- Bearing housing for a short shaft that passes through a plate of a robot hand. It is used at the roll spindle and at the gripper's crank.
- Datum: the plate's inner face at z = 0. The plate is 6 mm thick, with a reamed 16 mm hole and M3 threads 11 mm either side of the axis.
- Shaft: 9.49 mm, with shoulders at z = -8.2 and 15.7.
- Bearings: two flanged bronze bushes, 12.7 mm outside and 6.35 mm long, with 1.6 mm flanges that run against those shoulders.
- Worst load: 440 N sideways on the shaft at z = 24.5, at the crank; 440 N along the shaft toward the plate, at the roll spindle.
- A motor case begins 14.5 mm from the axis.
- Slow, oiled by hand. Two per arm, so 600 a year.

The load hangs beyond the bearing, so I want the bushes as far apart as the shoulders allow. The body runs from z = -6.5 to 14 with a bush in each end, which puts their centres 17.3 mm apart. The inner bush then takes 440 × 29.4 / 17.3 = 748 N, or 12 MPa on its bore, which is acceptable at this speed.

It is round throughout, so it is turned from 6061 bar, with a single 12.7 mm bore for both bushes. The lower barrel is 15.96 mm and slips into the plate. A press fit there would squeeze the 1.6 mm wall and close the bushes.

The flange is 28 mm across and 3 mm thick. It sits on the inner face, so the spindle's axial load presses it onto the plate. Its edge clears the motor case by 0.5 mm. Two drilled holes, 3.4 mm and 22 mm apart, leave room for M3 button heads beside the 16 mm upper barrel.

The model, in FreeCAD:

```python
"""Spindle housing."""

import FreeCAD as App
import Part
from FreeCAD import Vector

INCH = 25.4
WALL_T = 6
THIN_T = 3
RUN = 0.04
EDGE = 0.3
CLEAR = {3: 3.4, 4: 4.5, 6: 6.6}
JOINT_BUSH_OUTSIDE = INCH * 1 / 2  # stock inch size
HOUSING_D, HOUSING_FLANGE, HOUSING_SCREWS, HOUSING_H, HOUSING_FOOT = 16, 28, 22, 14, -WALL_T - 0.5  # of the roll spindle, and of the crank

foot_r = (HOUSING_D - RUN) / 2
flange_r = HOUSING_FLANGE / 2
body_r = HOUSING_D / 2
bore_r = JOINT_BUSH_OUTSIDE / 2  # it slips into its plate, so nothing but the bush's own press acts on the bore

# (r, z) along the outside, with the ends and the outer corners chamfered
outside = [
    (foot_r - EDGE, HOUSING_FOOT),
    (foot_r, HOUSING_FOOT + EDGE),
    (foot_r, 0),
    (flange_r - EDGE, 0),
    (flange_r, EDGE),
    (flange_r, THIN_T - EDGE),
    (flange_r - EDGE, THIN_T),
    (body_r, THIN_T),
    (body_r, HOUSING_H - EDGE),
    (body_r - EDGE, HOUSING_H),
]
inside = [
    (bore_r + EDGE, HOUSING_H),
    (bore_r, HOUSING_H - EDGE),
    (bore_r, HOUSING_FOOT + EDGE),
    (bore_r + EDGE, HOUSING_FOOT),
]

# Half the section of a turned piece, to revolve about z
points = [Vector(r, 0, z) for r, z in outside + inside]
section = Part.Face(Part.makePolygon(points + points[:1]))
housing = section.revolve(Vector(0, 0, 0), Vector(0, 0, 1), 360)

# Drilled holes down through the flange
holes = [
    Part.makeCylinder(CLEAR[3] / 2, THIN_T, Vector(x, 0, 0))
    for x in (HOUSING_SCREWS / 2, -HOUSING_SCREWS / 2)
]

result = housing.cut(holes)
Part.show(result)
```
